On each side of a wheeled robot a rocker carries a drive wheel and a castor. This part holds the rocker's pivot above the floor plate. Datum: the plate's top, straight below the pivot.

- Pivot axis: level, crosswise, 82 mm up. It is a 16 mm shoulder screw, 40 mm long between its head and the rocker.
- Two flanged bronze bushes run on it: 20 mm outside, 16 long including a 2 mm flange.
- The floor plate is 6 mm thick. It has 9 mm holes at 0 and 38 mm ahead, a reamed 6 mm hole 14 mm behind, and a 6.1 mm wide slot 52 mm ahead.
- Load: 350 N upward and 17 N m tipping it sideways; three times that at a floor strip.
- The wheel's toe may not wander by more than 0.2°.
- Swing: 4° down, 6° up.
- 100 a year, for dry rooms.

The wheel's direction depends on this block, so location comes before strength. Two 6 mm dowels stand 66 mm apart, as far as the plate's holes allow; the slot's 0.1 mm of play then turns the block by 0.1/66, or 0.09°.

Between screw head and rocker there are 40 mm. Two 2 mm flanges and 0.2 mm of end play leave a block 35.8 mm wide. One 20 mm bore runs right through, so both bushes share an axis.

Sideways tipping peaks at 51 N m. About the foot's edge, 17.9 mm from the screws, that is 2.8 kN, and the upward load adds 1 kN. The M8 screw straight below the pivot takes most of it, in a thread 17 mm deep.

The foot is 82 mm long to hold screws and dowels. Above it the front slopes back to a 42 mm wide head, with 8 mm of metal over the bore. The shape is milled from 6061-T6: at 100 a year a casting would still need the bore, the foot and every hole machined.

The model, in build123d:

```python
"""Pivot block."""

from build123d import *

SKIRT_Z = 30
SHEET = 2
FLOOR_Z, FLOOR_T = SKIRT_Z + SHEET, 6
FLOOR_TOP = FLOOR_Z + FLOOR_T
PIVOT_Z = 120
PIVOT_L = 40
PIVOT_BUSH = (20, 16, 24, 2)
PIVOT_BLOCK, PIVOT_BOLTS, PIVOT_DOWELS, PIVOT_PIN = (-60, 22), (-38, 0), (-52, 14), (6, 16)  # along x from the pivot; the dowels set the wheel's toe
Y = Vector(0, 1, 0)
Z = Vector(0, 0, 1)
PITCH = {2.5: 0.45, 3: 0.5, 4: 0.7, 5: 0.8, 6: 1, 8: 1.25, 12: 1.75}
HOLES = []


def outline(points, plane=Plane.XZ):
    """A sketch through corners (u, v), or (u, v, radius) where they are round."""
    with BuildSketch(plane) as sketch:
        with BuildLine():
            Polyline(*[p[:2] for p in points], close=True)
        make_face()
        for u, v, *radius in points:
            if radius and radius[0]:
                fillet(sketch.vertices().sort_by_distance((u, v, 0))[0], radius[0])
    return sketch.sketch


def on(way, level, points):
    """Places on a face that looks along way, at that level; points give the two other coordinates, in the order x, y, z."""
    k = [abs(v) for v in way].index(1)
    return [Location(Plane((*p[:k], level, *p[k:]), z_dir=way)) for p in points]


def bore(places, profile):
    """Takes out a round hole of that (diameter, depth) profile under each place."""
    points = [(0, 0, -profile[0][1]), *[(d / 2, 0, -z) for d, z in profile if d], (0, 0, -profile[-1][1])]
    cutter = Solid.revolve(Face(Wire.make_polygon(points)), 360, Axis.Z)
    add([place * cutter for place in places], mode=Mode.SUBTRACT)
    HOLES.extend((place, profile) for place in places)


def drill(places, d, depth):
    bore(places, [(d, 0), (d, depth)])


def ream(places, d, depth):
    """A blind dowel hole, with the drill's point."""
    bore(places, [(d, 0), (d, depth), (0, depth + 0.3 * d)])


def tap(places, d, depth):
    """A blind tapped hole, drilled on past its thread."""
    core, floor = d - PITCH[d], depth + 2 * PITCH[d]
    bore(places, [(d, 0), (d, depth), (core, depth), (core, floor), (0, floor + 0.3 * core)])


PIVOT_W = PIVOT_L - 2 * PIVOT_BUSH[3] - 0.2  # with both flanges the block has 0.2 of end play on its screw


def pivot_dowels():
    return on(-Z, 0, [(x, 0) for x in PIVOT_DOWELS])


(front, rear), height = PIVOT_BLOCK, PIVOT_Z - FLOOR_TOP
with BuildPart() as pivot:
    extrude(outline([(front, 0), (rear, 0), (rear, height + 18, 16), (2 - rear, height + 18, 16), (front, 24, 10)]), PIVOT_W / 2, both=True)
    drill(on(Y, PIVOT_W / 2, [(0, height)]), PIVOT_BUSH[0], PIVOT_W)
    tap(on(-Z, 0, [(x, 0) for x in PIVOT_BOLTS]), 8, 17)
    ream(pivot_dowels(), PIVOT_PIN[0], PIVOT_PIN[1] - FLOOR_T + 1.5)

result = pivot.part
```
